A robot's head tilts on a hollow axle, and its cables come out of that axle's end. Design the cover that turns them up into the head.

Datum: tilt axis at the hub's outer face; x to the nose, y up, z inward, so that your cover lies at negative z. The hub is 64 mm across and tilts with the head. It offers M3 threads at radius 28, at 45° and 165°. The axle stands still. It ends in a 46 mm washer with screw heads, about 5 mm proud of the hub. Out of its 22 mm bore come two 6 mm cables, one of 4 mm and one of 3 mm. They must end up side by side and leave toward the rear.

The head's floor, at y 55 to 58, slides along x. It has a slit 11.5 mm wide, centred at z -19.7, which leaves x -40 to 20 open in every position. Above y 65 the room is taken. No finger may reach the cables. 10 a year.

A round chamber and a flat channel have to merge into one hollow piece. That suits nylon powder printing, which needs no tool and no draft. It is filled and painted for wiping.

The chamber is a stepped disc, up to 76 mm across and 30 mm deep. Its 52 mm bore clears the still-standing washer by 3 mm while the cover tilts past it, but two full screw columns would reach in to 0.5 mm from the washer. Play in the screw holes of washer and cover can take 0.4 mm of that, and print and paint the rest, so the columns might rub. They are therefore cut back to a 49 mm circle over the first 5 mm from the hub, about 2 mm past the washer's rim. That leaves 1.5 mm to the washer, and 1.8 mm of wall beside each screw hole.

From there a flat spout rises to y 60. It is 7 mm wide inside, so the 6 mm cables can only lie in a row. With 1.2 mm walls it is 9.4 mm outside, about 1 mm clear on each side of the slit. Upward it widens from 26 to 48 mm, all of it toward the rear, where the cables bend away. Outside it spans x -36 to 16, within the open part of the slit.

Two M3 screws sit deep in 9 mm columns through the chamber, with their heads only 7 mm from the hub, so short screws do.

The model, in build123d:

```python
"""Cable duct. A stepped disc over the hollow tilt axle; its flat spout leads the harness up through the pan."""

from math import acos, cos, radians, sin, tan
from build123d import *

def polar(r, angle, *z):
    return (r * cos(radians(angle)), r * sin(radians(angle)), *z)


def level(points, z):
    return [(x, y, z) for x, y in points]


Z = Vector(0, 0, 1)
ADD = Mode.ADD
CUT = Mode.SUBTRACT
XY = Plane.XY
XZ = Plane.XZ
CLEAR = {2: 2.4, 3: 3.4, 4: 4.5, 5: 5.5, 6: 6.6, 8: 9, 12: 13}
COUNTERBORE = {2: 4.2, 3: 6, 4: 7.5, 5: 9.5, 6: 11, 8: 14}
HUB_W = 29
TILT_SEAT = 65
NECK_TOP = 52
DUCT_SCREWS = [polar(28, a) for a in (45, 165)]
DUCT_STEPS, DUCT_ROOM, DUCT_WALL, SPOUT, SPOUT_WALL = [(62, 11), (69, 17), (76, 27), (40, 30)], 52, 2, (-34, 14), 1.2  # diameter and depth of each step of the disc
TRUNK_D = 6
DUCT_RUN = 48.7


def aim(point, way=Z, across=None):
    """The place that puts a piece's origin at point and its z along way."""
    return Plane(origin=point, z_dir=way, x_dir=across).location


def corner(before, at, after):
    """Start, middle and end of the arc that rounds the corner at (u, v, radius)."""
    p = Vector(at[:2])
    if len(at) < 3 or not at[2]:
        return [p]
    a, b = (Vector(before[:2]) - p).normalized(), (Vector(after[:2]) - p).normalized()
    half = acos(a.dot(b)) / 2
    return [p + a * (at[2] / tan(half)), p + (a + b).normalized() * (at[2] / sin(half) - at[2]), p + b * (at[2] / tan(half))]


def outline(points):
    """A face through corners (u, v) or (u, v, radius)."""
    turns = [corner(points[k - 1], p, points[(k + 1) % len(points)]) for k, p in enumerate(points)]
    edges = []
    for last, turn in zip(turns[-1:] + turns, turns):
        if (turn[0] - last[-1]).length > 1e-6:
            edges.append(Edge.make_line(last[-1], turn[0]))
        if len(turn) == 3:
            edges.append(Edge.make_three_point_arc(*turn))
    face = Face(Wire(edges))
    return face if face.normal_at().Z > 0 else -face


def prism(points, start, end, plane=XY, mode=ADD):
    """An outline on a plane, extruded from start to end along the plane's normal."""
    face = outline(points) if isinstance(points, list) else points
    extrude(plane.offset(start) * face, amount=end - start, dir=plane.z_dir, mode=mode)


def rods(d, starts, way, length, mode=ADD):
    with Locations(*[aim(p, way) for p in starts]):
        Cylinder(d / 2, length, align=(Align.CENTER, Align.CENTER, Align.MIN), mode=mode)


def holes(d, mouths, way, depth):
    rods(d, mouths, way, depth, CUT)


def sunk_holes(m, mouths, way, depth, sink):
    """Clearance holes for cap screws, counterbored sink deep."""
    holes(CLEAR[m], mouths, way, depth)
    holes(COUNTERBORE[m], mouths, way, sink)


def turned(profile, mode=ADD, at=Location()):
    """A section of (radius, z) corners, revolved about z."""
    revolve(at * (XZ * outline(profile)), Axis.Z.located(at), mode=mode)


def stepped(start, steps, bore=0, lead=0.3, mode=ADD, at=Location()):
    """A shaft from z = start through steps of (diameter, end), with a lead-in chamfer at both ends."""
    profile, z = [], start
    for d, end in steps:
        profile += [(d / 2, z), (d / 2, end)]
        z = end
    if lead:
        (r0, _), (r1, _) = profile[0], profile[-1]
        profile = [(r0 - lead, start), (r0, start + lead), *profile[1:-1], (r1, z - lead), (r1 - lead, z)]
    turned([(bore / 2, start), *profile, (bore / 2, z)], mode, at)


run, deep, (rear, front) = HUB_W - DUCT_RUN, DUCT_STEPS[2][1] - DUCT_WALL, SPOUT
half, top = TRUNK_D / 2 + 0.5, TILT_SEAT - 5
spout = lambda w: [(-12 - w, 14), (front + w, 14), (front + w, top), (rear - w, top), (rear - w, NECK_TOP), (-12 - w, 30 - w)]
with BuildPart() as p:
    stepped(0, DUCT_STEPS, lead=1, at=aim((0, 0, 0), -Z))
    prism(spout(DUCT_WALL), run - half - SPOUT_WALL, run + half + SPOUT_WALL)
    holes(DUCT_ROOM, [(0, 0, 0)], -Z, deep)
    rods(9, level(DUCT_SCREWS, 0), -Z, DUCT_STEPS[2][1])
    holes(49, [(0, 0, 0)], -Z, 5)  # cuts the screw columns back from the axle's washer
    prism(spout(0), run - half, run + half, mode=CUT)
    sunk_holes(3, level(DUCT_SCREWS, -30), Z, 30, 23)

result = p.part
```
